- The part joins a crane's rope drum to its reducer, and carries that end of the drum.
- Datum: the drum's end face, on its axis.
- The drum is steel pipe. Its end is bored to 196 mm for a depth of 10 mm, then 193.7 mm further in.
- The reducer's output shaft is 50 mm in diameter and enters from outside. Its shoulder stands 10 mm outside the datum and the shaft is 55 mm long from there. It has a square-ended key 14 mm wide and 50 mm long, which stands 3.5 mm proud.
- Torque is 625 N m rated and 1,100 N m at peak, in both directions.
- The bore must run true with a bearing journal at the drum's other end.
- Six a year.

Torque passes through the key, so the key sets the hub's length. At 1,100 N m the force at a 25 mm radius is 44 kN. On 50 mm of key, standing 3.5 mm into the hub, that is 251 MPa. A plain 20 mm disc would see about 630 MPa and crush.

So the hub is a 20 mm disc with an 84 mm boss reaching 35 mm further into the drum, 55 mm of bore in all. The boss leaves 13 mm of steel over the keyway.

The disc is 195.9 mm across. Half its thickness sits in the drum's recess, and the other half stands out and leaves a corner for the weld. S355 matches the pipe and welds well.

It is turned from bar. The 50.03 mm bore is finished only after welding, in line with the far journal, and then the keyway is cut.

CAD program (CadQuery, mm):

```python
"""Driven drum hub. z = 0 is the disc's inner face, 10 mm inside the drum's end face; z rises out of the drum."""

import cadquery as cq

LEAD = 1  # lead-in chamfers
KEY_FREE = 0.05
DRUM_SEAT = 196
DRUM_HUB = 20
OUTPUT_D = 50
OUTPUT_KEY = (14, 9, 50)


def round_outline(r, start, end, lead=LEAD):
    return [(r - lead, start), (r, start + lead), (r, end - lead), (r - lead, end)]


def bore_outline(r, start, end, lead=LEAD):
    return [(r + lead, start), (r, start + lead), (r, end - lead), (r + lead, end)]


HUB_DISC = round_outline(DRUM_SEAT / 2 - 0.05, 0, DRUM_HUB)
DRIVE_HUB_LENGTH = 55
HUB_KEYWAY = (OUTPUT_KEY[0] + KEY_FREE, OUTPUT_D / 2 + 3.8)


def turned(outside, inside):
    """A round piece about z."""
    return (
        cq.Workplane("XZ")
        .polyline([*outside, *inside[::-1]])
        .close()
        .revolve(360, (0, 0), (0, 1))
    )


def keyway(size, start, end):
    """A slotted keyway toward +x, as a cutting tool."""
    return (
        cq.Workplane("XY")
        .workplane(offset=start)
        .box(size[1], size[0], end - start, centered=(False, True, False))
    )


part = turned(
    [(42, DRUM_HUB - DRIVE_HUB_LENGTH), (42, 0), *HUB_DISC],
    bore_outline(OUTPUT_D / 2 + 0.015, DRUM_HUB - DRIVE_HUB_LENGTH, DRUM_HUB),
)

result = part.cut(keyway(HUB_KEYWAY, DRUM_HUB - DRIVE_HUB_LENGTH, DRUM_HUB))
```
